- Shows a robot's state from all sides, at the closed end of its head, and carries the head's cap.
- Datum: the head's end face, 87 mm across. Its bore is 78 mm wide and 15 mm deep.
- Four M2.5 countersunk screws come in radially through the head's wall, 6 mm below the face.
- The cap is a disc of 82 mm with a rim 2.2 mm high, glued on.
- A round lamp board of 66 mm lies in the bore. Its upper side is 6.3 mm below the face.
- Someone may push on the cap with 150 N.
- Indoors, with knocks. 500 a year.

Light has to get from a board inside the bore to a band outside it, so one translucent piece does both jobs. I mould it in polycarbonate, which passes light and survives knocks.

A skirt 14 mm long hangs in the bore round the lamps, with about 1.8 mm of air to the board. It leads up into a band 87 mm across and 3 mm high, flush with the head, which glows all the way round. The band's underside rests on the head's face, so a push on the cap goes into metal and not into the screws.

The skirt is about 4 mm thick, because the screws need brass inserts 4 mm long. Their 3.5 mm holes are drilled in a jig. The cap drops 1 mm into a recess, which centres it for gluing. To leave the mould, the skirt leans by 0.6° outside and about 1° inside.

CAD program (build123d, mm):

```python
"""Light ring."""

import math
from build123d import *

HEAD_TOP = 58
HEAD_TOP_R = 43.5
LIGHT_T = 3
SKIRT_D = 78
SKIRT_LENGTH = 14
SKIRT_WALL = 4
CAP_D = 82
LIGHT_SCREW_Y, LIGHT_SCREW_START = -52, 8
INSERT_D = 3.5


def slope(degrees):
    return math.tan(math.radians(degrees))


def eased(corners):
    """An outline in which each corner (u, v, c) is chamfered by c."""
    points = []
    for before, corner, after in zip(corners[-1:] + corners[:-1], corners, corners[1:] + corners[:1]):
        if len(corner) == 2:
            points.append(corner)
        else:
            for other in (before, after):
                share = corner[2] / math.dist(other[:2], corner[:2])
                points.append(tuple(corner[i] + (other[i] - corner[i]) * share for i in (0, 1)))
    return points


def turned(corners):
    """A half section (radius, z) revolved about Z."""
    with BuildPart() as part:
        with BuildSketch(Plane.XZ):
            Polygon(*eased(corners), align=None)
        revolve(axis=Axis.Z)
    return part.part


def circle_of(count, pcd, z=0, start=0):
    return [Rot(0, 0, start + 360 * k / count) * Pos(pcd / 2, 0, z) for k in range(count)]


def outward(count, radius, z, start):
    """Places round a barrel, each with its Z pointing out."""
    return [at * Rot(0, 90, 0) for at in circle_of(count, 2 * radius, z, start)]


LIGHT_SCREW_Z = -HEAD_TOP - LIGHT_SCREW_Y
LIGHT_SCREW_R = HEAD_TOP_R - 0.2


def light_places(depth=0):
    return outward(4, LIGHT_SCREW_R - depth, LIGHT_SCREW_Z, -LIGHT_SCREW_START)


def light_ring_profile():
    skirt, lean = SKIRT_D / 2 - 0.2, SKIRT_LENGTH * slope(0.6)
    return [(HEAD_TOP_R, 0), (HEAD_TOP_R - 0.1, LIGHT_T, 0.8), (CAP_D / 2 + 0.25, LIGHT_T), (CAP_D / 2 + 0.2, LIGHT_T - 1), (skirt - SKIRT_WALL - lean, LIGHT_T - 1),
            (skirt - SKIRT_WALL + lean, -SKIRT_LENGTH), (skirt - lean, -SKIRT_LENGTH, 0.5), (skirt, 0)]


with BuildPart() as part:
    add(turned(light_ring_profile()))
    with Locations(light_places()):
        Hole(INSERT_D / 2, 10)

result = part.part
```
